- Removable rear wall of a rover's dry electronics bay, and the only way in for service.
- Datum: centreline, z above ground, seen from behind, mm.
- Mouth of the hull: 557.6 wide, from z 347.2 to 678.8. The panel lies inside it, flush with the hull's end, on a 3 mm foam gasket that should be squeezed to 2 mm.
- M4 threads in the frame behind: y ±80 and ±210 at z 367 and 665; y ±265 at z 470 and 570.
- A switch housing passes through, centred 80 left of the centreline at z 590. Its body is 216 × 106 with 15 mm corners. Its flange has M4 screws at ±116 and ±38 from its centre.
- The bay's 30 W leave through the rest of the hull.
- Rain, dust, bumps. Too large to tumble.
- 20 a year.

The panel's main task is even pressure on the gasket, so it has twenty-nine screws along all four sides, at most 80 mm apart along an edge. The twelve that the brief's threads allow, up to 160 mm apart, are too few for a flat 1.2 mm sheet of 5052 to do this. Soft foam pushes back with about 0.02 MPa at 2 mm, or 0.6 N/mm on the 30 mm wide lower seat. Over 160 mm that load would bow a 55 mm strip of the sheet by 1.8 mm; the foam eases as the sheet bows, but over half of the 1 mm squeeze would be lost midway and rain could get in. At 80 mm the bow is 0.12 mm. With the twelve alone the corners would reach 70 mm past the nearest screw, and the same foam would lift them by about 1 mm, so each corner has a screw of its own. The frame's designer is asked for seventeen more M4 threads, and the gasket's designer for holes to match: at y ±30, ±145 and ±265 at z 367, at y 0, ±145 and ±265 at z 665, and at y ±265 at z 420, 520 and 620. None can go at y 0 at z 367, where the frame's beam has a 20 mm cable hole. The price is twenty-nine screws to undo at each service. The hull sheds the heat, so there are no vents to seal.

The sheet is laser cut to 556.6 × 330.6 mm, which leaves 0.5 mm all round in the mouth. Its corners are rounded at 3 mm. Screw holes are 4.8 mm for M4, so the panel still goes on if the welded frame has moved a little.

The switch opening is 216.8 × 106.8 mm, 0.4 mm clear of the housing all round. The sheet is too thin for threads, so four 5.4 mm holes take clinched M4 nuts for the flange. Crews handle this panel at every service, so its outer edge is broken by 0.3 mm at the bench.

The part in CadQuery (millimetres):

```python
"""Rear panel."""

import cadquery as cq


def corners(dx, dy):
    return [(sx * dx, sy * dy) for sx, sy in ((1, 1), (-1, 1), (-1, -1), (1, -1))]


SKIN_HOLE = 4.8
CLINCH_HOLE = {3: 4.2, 4: 5.4, 6: 8.75}
RIVET_HEAD = 0.6
EDGE_BREAK = 0.3  # on sheet that is too large to tumble; the blank's edges are broken by hand
HULL_W = 560
BELLY = 346
ROOF = 680
SKIN = 1.2
WALL_Y = HULL_W / 2
TUBE = 20
BEAM = 40
PLATE_T = 3
SHELL_PLAY, SEAT_T = 1, 3  # room between frame and hull, at each side and under the roof
ROOF_IN = ROOF - SKIN
FRAME_LOW = BELLY + SKIN
FRAME_TOP = ROOF_IN - SEAT_T - RIVET_HEAD
PLATE_OUT = WALL_Y - SKIN - SHELL_PLAY
PLATE_IN = PLATE_OUT - PLATE_T
LOW_TUBE_Z = FRAME_LOW + BEAM / 2
TOP_TUBE_Z = FRAME_TOP - TUBE / 2
LOW_SCREW_YS = (-210, -145, -80, -30, 30, 80, 145, 210)  # at most 80 apart, to press the gasket evenly; the beam has a cable hole at 0
TOP_SCREW_YS = (-210, -145, -80, 0, 80, 145, 210)
TAIL_POST_Y = PLATE_IN - TUBE / 2
TAIL_POST_SCREW_ZS = (420, 470, 520, 570, 620)
BUTTON_Z = 590
WELL_Y = 80
WELL_W = 210
WELL_H = 100
WELL_R = 12
WELL_WALL = 3
WELL_FLANGE = 17

REAR_SCREWS = [(y, LOW_TUBE_Z) for y in LOW_SCREW_YS] + [(y, TOP_TUBE_Z) for y in TOP_SCREW_YS]
REAR_SCREWS += [(s * TAIL_POST_Y, z) for s in (-1, 1) for z in (LOW_TUBE_Z, *TAIL_POST_SCREW_ZS, TOP_TUBE_Z)]  # with the corners
WELL_SCREWS = corners(WELL_W / 2 + WELL_FLANGE - 6, WELL_H / 2 - WELL_R)


def well_mouth(more=0):
    return (
        cq.Workplane("XY")
        .center(-WELL_Y, BUTTON_Z)
        .rect(WELL_W + 2 * more, WELL_H + 2 * more)
        .extrude(SKIN)
        .edges("|Z")
        .fillet(WELL_R + more)
    )


def make_rear_panel(edge_break=EDGE_BREAK):
    """It has no vents: the 30 W of the electrics leave through the hull's 0.6 square metres of aluminium. x points to the right and y up."""
    half = WALL_Y - SKIN - 0.5
    panel = (
        cq.Workplane("XY")
        .center(0, (FRAME_LOW + ROOF_IN) / 2)
        .rect(2 * half, ROOF_IN - FRAME_LOW - 2 * 0.5)
        .extrude(SKIN)
        .edges("|Z")
        .fillet(3)
    )
    if edge_break:
        panel = panel.faces("|Z").edges().chamfer(edge_break)
    return (
        panel.faces(">Z")
        .workplane(origin=(0, 0, SKIN))
        .pushPoints(REAR_SCREWS)
        .hole(SKIN_HOLE)
        .cut(well_mouth(WELL_WALL + 0.4))
        .faces(">Z")
        .workplane(origin=(-WELL_Y, BUTTON_Z, SKIN))
        .pushPoints(WELL_SCREWS)
        .hole(CLINCH_HOLE[4])
    )


result = make_rear_panel()
```
